This sliding piece in a pipette's tip ejector carries the ejector sleeve; a latch holds it back against a spring with 13.3 N, then lets it fly 4 mm forward onto a rubber buffer, up to 500 times a day. Measured forward along the axis from the latch's rear face, with the ejector cocked, there are a 13.1 mm pocket with its floor at −5.3 mm, an 8.2 mm spigot from there to −0.2, the spring on it (8 mm across, 38 mm free, 0.8 N/mm), a 6.0 mm brass guide right through, the buffer at 27.2, which gives 1.7 mm at most, and the sleeve from 16.2, bore 12.0 with a 12.6 mm groove at 19.4. The latch is of acetal, with both faces in silicone grease; it is 1.8 mm thick, reaches to 5.4 mm from the axis and opens to 13.2 mm across; pushes on the tip bring 50 N backwards, and 20,000 are needed yearly.

Two faces set the lengths. For 13.3 N the spring must be squeezed by 13.3 / 0.8 = 16.6 mm, so its seat lies 21.4 mm ahead of the spigot's end. The 2 mm end wall in front of it then stands 4.0 mm short of the buffer.

The latch catches a shoulder 1 mm high between a 12.8 mm barrel and a 10.8 mm neck. The barrel is 4.7 mm long, which leaves 0.6 mm to the pocket's floor for the latch to click in. After firing, with the buffer fully squeezed, 0.8 mm of barrel still lies under the latch. A barrel 1 mm shorter would let it drop in behind.

The neck is the weakest section: 50 N on 31 mm² is 1.6 N/mm².

Two barbs, 5 mm wide and 12.6 mm across, hold the sleeve. Between them the front is only 11.4 mm across, so the sleeve has room to go oval as it snaps on. Moulded acetal slides well on the brass guide. On the latch, which is acetal too, it would squeak and wear if run dry, so shoulder and barrel need the silicone grease as well.

The model, in build123d:

```python
"""Socket, cocked. z runs forward; the latch's rear face, the brief's datum, lies at z = -24.2."""

from build123d import *

OVERTRAVEL = 0.6
LATCH_S = -24.2
BRACKET_FLOOR = -29.5
BARREL_D, NECK_D, SOCKET_END, SOCKET_LIP = 12.8, 10.8, -1, 2
KEEP = Mode.INTERSECT


def turned(*profile):
    """A solid of revolution about z from (radius, z) corners."""
    return Solid.revolve(Face(Wire.make_polygon([(r, 0, z) for r, z in profile])), 360, Axis.Z)


def block(x, y, z):
    """A box between limits."""
    return Solid.make_box(x[1] - x[0], y[1] - y[0], z[1] - z[0], Plane((x[0], y[0], z[0])))


back, lip = BRACKET_FLOOR + OVERTRAVEL, SOCKET_END - SOCKET_LIP
with BuildPart() as socket:
    add(turned((5.4, -6), (6.3, -4.95), (6.3, -4.7), (5.4, -1.8)))  # two barbs, over which the sleeve goes oval
    add(block((-7, 7), (-2.5, 2.5), (-8, 0)), mode=KEEP)
    add(turned((4.45, back), (BARREL_D / 2, back), (BARREL_D / 2, LATCH_S), (NECK_D / 2, LATCH_S), (NECK_D / 2, -9.5), (7, -9.5), (7, -8), (5.7, -8),
               (5.7, SOCKET_END), (3.1, SOCKET_END), (3.1, lip), (4.2, lip)))

result = socket.part
```
